This panel closes one long side of a resistor housing and comes off for service. Cooling air enters beneath it.

Datum: floor and mid-length; depth is measured from the frame's seating face.

1. It seats on two upright flanges, from x ±240 to ±265. Their M6 threads lie at x ±255, at heights 55, 220 and 385. The flanges' position may stray by 1 mm along x.
2. Leave at least 40 mm open above the floor.
3. The top screen lies at height 400. Its lip hangs down to 393, with its inner face 1.5 mm outside the seating face.
4. Inside, the end walls are 480 apart. Floor sheets come within 1 mm of the seating plane between heights 52 and 100.5. Their end tabs, up to 1.5 mm thick, lie against the end walls and reach down to height 39.
5. It may reach 250 °C, and is handled by fitters.

Quantity: 2,000 a year.

A large, lightly loaded cover calls for thin sheet stiffened at its edges. I cut it by laser from 1 mm aluminised steel, which slips under the 1.5 mm gap behind the top lip with 0.5 mm to spare. Its coating stands a steady 250 °C. Zinc falls short of the heat: it lasts to about 200 °C, and at a steady 250 °C it can peel and let the steel rust. Aluminium guards cut edges less well than zinc does, so they may stain with rust.

The panel is 530 mm wide and runs from height 45 to 399.5. That leaves a 45 mm air gap below and just clears the top screen.

Both long edges fold inward by 12 mm. The folds stiffen the sheet against drumming and pushing, and give fitters a blunt edge to hold. They are 470 mm long, so they pass between the end walls with 5 mm at each end, and the lower one passes the floor sheets' tabs with at least 3.5 mm. The lower fold lies under the floor sheets' lips, which start at height 52.

The panel's ends and the folds' free edges are 1 mm sheet, which can cut a fitter's hand if left raw and square-cornered. So all edges are deburred, and the corners of the sheet and folds are rounded to 3 mm.

Six slots, 8 x 6.6 mm, run lengthwise. An M6 screw can sit 1 mm either side of centre in them, which takes up the frame's scatter.

The part in build123d (millimetres):

```python
"""Side panel, with y up and z into the housing.

The origin is on the outer face at mid-length, 222.25 above the floor; the seating face is at z = 1.
"""

from build123d import *

CLEAR = {3: 3.4, 6: 6.6, 8: 9, 10: 11, 12: 13}
THIN = 1  # aluminised steel, as zinc can peel at 250 C
BODY_W = 530
BODY_H = 400
FIX_X = 255  # line of the panel screws
PANEL_SCREW_H = (55, 220, 385)
PANEL_FROM, PANEL_TO = 45, BODY_H - 0.5  # air enters below the panels
PANEL_MID, PANEL_FLAT = (PANEL_FROM + PANEL_TO) / 2, PANEL_TO - PANEL_FROM - 4 * THIN
PANEL_FOLD, PANEL_FOLD_L = 12, 470  # stiffens and blunts both long edges
PANEL_SLOT = 8  # takes up the scatter of the frame's bends
PANEL_CORNER_R = 3  # spares fitters' hands; all edges are deburred too
X = Vector(1, 0, 0)
BOTH = (-1, 1)


def flange(length, leg, t, clip=0, angle=90):
    """A bend and its straight leg, rising from a sheet's edge on the x axis."""
    with BuildPart() as bent:
        with BuildSketch(Plane.XZ):
            Rectangle(length, t, align=(Align.CENTER, Align.MIN))
        revolve(axis=Axis((0, 0, 2 * t), X), revolution_arc=angle)
        with BuildSketch(Pos(Z=2 * t) * Rot(X=angle) * Pos(Z=-2 * t)) as outline:
            Rectangle(length, leg, align=(Align.CENTER, Align.MIN))
            if clip:
                chamfer(outline.vertices().group_by(Axis.Y)[-1], clip)
        extrude(amount=t)
    return bent.part


with BuildPart() as panel:
    with BuildSketch():
        RectangleRounded(BODY_W, PANEL_FLAT, PANEL_CORNER_R)
        with Locations(*[(s * FIX_X, h - PANEL_MID) for s in BOTH for h in PANEL_SCREW_H]):
            SlotOverall(PANEL_SLOT, CLEAR[6], mode=Mode.SUBTRACT)
    extrude(amount=THIN)
    with Locations(*[Rot(Z=a) * Pos(Y=PANEL_FLAT / 2) for a in (0, 180)]):
        add(flange(PANEL_FOLD_L, PANEL_FOLD - 2 * THIN, THIN))
    fillet(panel.edges().filter_by(Axis.Y).group_by(Axis.Z)[-1], PANEL_CORNER_R)  # the folds' free corners

result = panel.part
```
